The stator of a 60 mm stepper motor is a stack of 0.5 mm sheets, locked to each other by pegs. This is the last sheet, and an end casting bears on its outer face. The casting's spigot, 35 mm across and 1.5 mm high, centres in the bore.

- Pegs of the sheet before it: 2.02 mm across, 0.25 mm high, at (16.5, 26) mm from the axis and its three quarter turns. They must grip, and nothing may stand out of the outer face.
- M3 clamping screws at (-16.5, 26) and its quarter turns.
- Rotor: 34.86 mm across, 50 teeth, 0.07 mm radial air gap.
- Eight poles, 45 degrees apart, each wound with 17 turns of 0.8 mm wire through a 1.6 mm needle.
- Frame 60 mm square. A 10 mm wide way stays open along each corner, centred on a 50 mm square.
- It carries the same alternating flux as the rest of the stack.
- 20,000 a year.

Since this sheet carries flux like its neighbours, it has their material and thickness: M400-50A, 0.5 mm. It comes from the same progressive die, with the four peg punches set to pierce. The 2.00 mm holes grip the 2.02 mm pegs, which end inside the sheet, so the joint face stays flat.

The poles are 8 mm wide. Their flux splits both ways round the yoke, so 4 mm of yoke at the flats is enough. Slot mouths of 1.9 mm pass the winding needle.

Each pole has six teeth at the rotor's pitch of 7.2 degrees. The gaps between them are 1.35 mm at the mouth and 0.8 mm at the floor, which makes the teeth 0.85 mm wide at the tip and broader at the root. The bore is 35 mm, as drawn, once the wound stack is honed. The die leaves 0.1 mm a side for that and punches it at 34.8 mm.

The screw holes are 3.4 mm. Square cuts with a 5 mm radius keep the corner ways open.

The model, in CadQuery:

```python
"""Stator end lamination."""

import math
import cadquery as cq

FRAME = 60
SIDE = 40  # flat side between two channels
CHANNEL_R = 5
SIDE_R = 3
SCREW_ACROSS, SCREW_OUT = 16.5, 26  # pegs; the clamping screws mirror them
M3_CLEAR = 3.4
SHEET = 0.5
BORE = 35
POLES = 8
POLE_W = 8
POLE_TEETH = 6
YOKE = 26  # axis to the inside of the yoke
SLOT_FLOOR = 19.6  # axis to the back of the pole shoes
SLOT_MOUTH = 1.9
SLOT_R = 0.4
GAP_MOUTH, GAP_FLOOR = 1.35, 0.8  # leaves trapezoidal teeth, 0.85 wide at their tips
STATOR_GAP_DEPTH = 0.8
GRIND_STOCK = 0.1  # a side, on tooth tips
PEG_D = 2  # half-sheared pegs; the die presses each sheet's pegs into the pits of the next
ROTOR_TEETH = 50
TOOTH_PITCH = 360 / ROTOR_TEETH


def turned(x, y, degrees):
    c, s = math.cos(math.radians(degrees)), math.sin(math.radians(degrees))
    return x * c - y * s, x * s + y * c


def four_times(x, y):
    return [turned(x, y, 90 * k) for k in range(4)]


COVER_SCREWS = four_times(SCREW_ACROSS, SCREW_OUT)
TIE_SCREWS = four_times(-SCREW_ACROSS, SCREW_OUT)
STATOR_PEGS = COVER_SCREWS
POLE_ANGLES = [360 / POLES * k for k in range(POLES)]
HALF_POLE = 180 / POLES
STATOR_GAPS = [a + TOOTH_PITCH * (k - (POLE_TEETH - 2) / 2) for a in POLE_ANGLES for k in range(POLE_TEETH - 1)]
FRAME_CORNERS = [turned(x, y, 90 * k) for k in range(4) for x, y in
                 ((FRAME / 2, SIDE / 2), (SIDE / 2, SIDE / 2), (SIDE / 2, FRAME / 2))]


def slot_corners():
    """A winding slot that lies along +x."""
    side = POLE_W / 2
    half = math.radians(HALF_POLE)
    shoe = (SLOT_FLOOR * math.sin(half) - side) / math.cos(half)
    x, y = turned(YOKE, -side, HALF_POLE)
    return [(SLOT_FLOOR, -shoe), (x, -y), (YOKE / math.cos(half), 0), (x, y), (SLOT_FLOOR, shoe)]


def tooth_gap(tips, depth):
    """The gap between two teeth on +x, from the circle of their tips outward, and through the honing stock."""
    start = tips - GRIND_STOCK
    mouth = (GAP_MOUTH + (GAP_MOUTH - GAP_FLOOR) * GRIND_STOCK / depth) / 2
    return [(start, -mouth), (tips + depth, -GAP_FLOOR / 2), (tips + depth, GAP_FLOOR / 2), (start, mouth)]


sheet = (
    cq.Workplane("XY")
    .polyline(FRAME_CORNERS).close()
    .extrude(SHEET)
    .edges("|Z").edges(">X or <X or >Y or <Y").fillet(SIDE_R)
    .edges("|Z")
    .edges(cq.selectors.BoxSelector((-SIDE / 2 - 1, -SIDE / 2 - 1, -1), (SIDE / 2 + 1, SIDE / 2 + 1, 1)))
    .fillet(CHANNEL_R)
    .faces(">Z").workplane(origin=(0, 0, 0))
    .hole(BORE)
    .pushPoints(TIE_SCREWS).hole(M3_CLEAR)
    .pushPoints(STATOR_PEGS).hole(PEG_D)
)

slot = (
    cq.Workplane("XY")
    .polyline(slot_corners()).close()
    .extrude(SHEET)
    .edges("|Z").fillet(SLOT_R)
)
mouth = cq.Workplane("XY").center(SLOT_FLOOR - 1, 0).rect(4, SLOT_MOUTH).extrude(SHEET)
slot = slot.union(mouth)
for a in POLE_ANGLES:
    sheet = sheet.cut(slot.rotate((0, 0, 0), (0, 0, 1), a + HALF_POLE))

gaps = cq.Workplane("XY")
for a in STATOR_GAPS:
    gaps = gaps.polyline([turned(x, y, a) for x, y in tooth_gap(BORE / 2, STATOR_GAP_DEPTH)]).close()

result = sheet.cut(gaps.extrude(SHEET))
```
